- The job: close the hole in a culture dish's floor from below, as the window for oil-immersion objectives.
- Optics: ISO 8255-1 No. 1.5, so 0.16 to 0.19 mm thick, index 1.5255.
- Seat, on the dish's axis: a flat polystyrene land from 14.3 to 15.3 mm diameter. This is the height datum.
- Around the land, a bed 0.1 mm further from the objective runs from 15.5 to 20.5 mm diameter. Its outer wall opens towards the objective at 45 degrees.
- The floor's underside is 0.25 mm from the land, towards the objective. The window must not stand past it.
- The joint on the bed must seal, with at least 1.5 mm of lap all round.
- Load: 41 Pa of liquid. Wet with culture medium and immersion oil, 4 to 50 °C.
- Quantity: 1,000,000 a year.

The optics fix the thickness, so I use 0.17 mm sheet. The liquid puts only 0.007 N on the open window, and the disc stays 0.08 mm inside the floor's underside.

Diameter is the free choice. At 20 mm, the disc has 0.35 mm of room all round at its upper edge, enough for cutting scatter. It laps the bed by about 2.3 mm when centred and still by 1.9 mm when pushed fully aside, above the 1.5 mm asked.

A plain disc cut from drawn sheet needs no other feature, since the land levels it and adhesive on the bed holds it.

The material is Schott D 263 M, a cover-glass sheet of index 1.5255, inert to medium and oil. Borosilicate glass 3.3 is inert too, but its index of about 1.473 misses the 1.5255 asked by about 0.05 and would soften the image at high aperture.

The model, in OpenSCAD:

```openscad
// Cover glass, Schott D 263 M, index 1.5255.
// z = 0 is the face towards the objective; the face at z = glass_t meets the land.

$fn = 96;

glass_d = 20;    // laps the glue bed by 2.3 all round; its edge is under the floor
glass_t = 0.17;  // No. 1.5 to ISO 8255-1

cylinder(d = glass_d, h = glass_t);
```
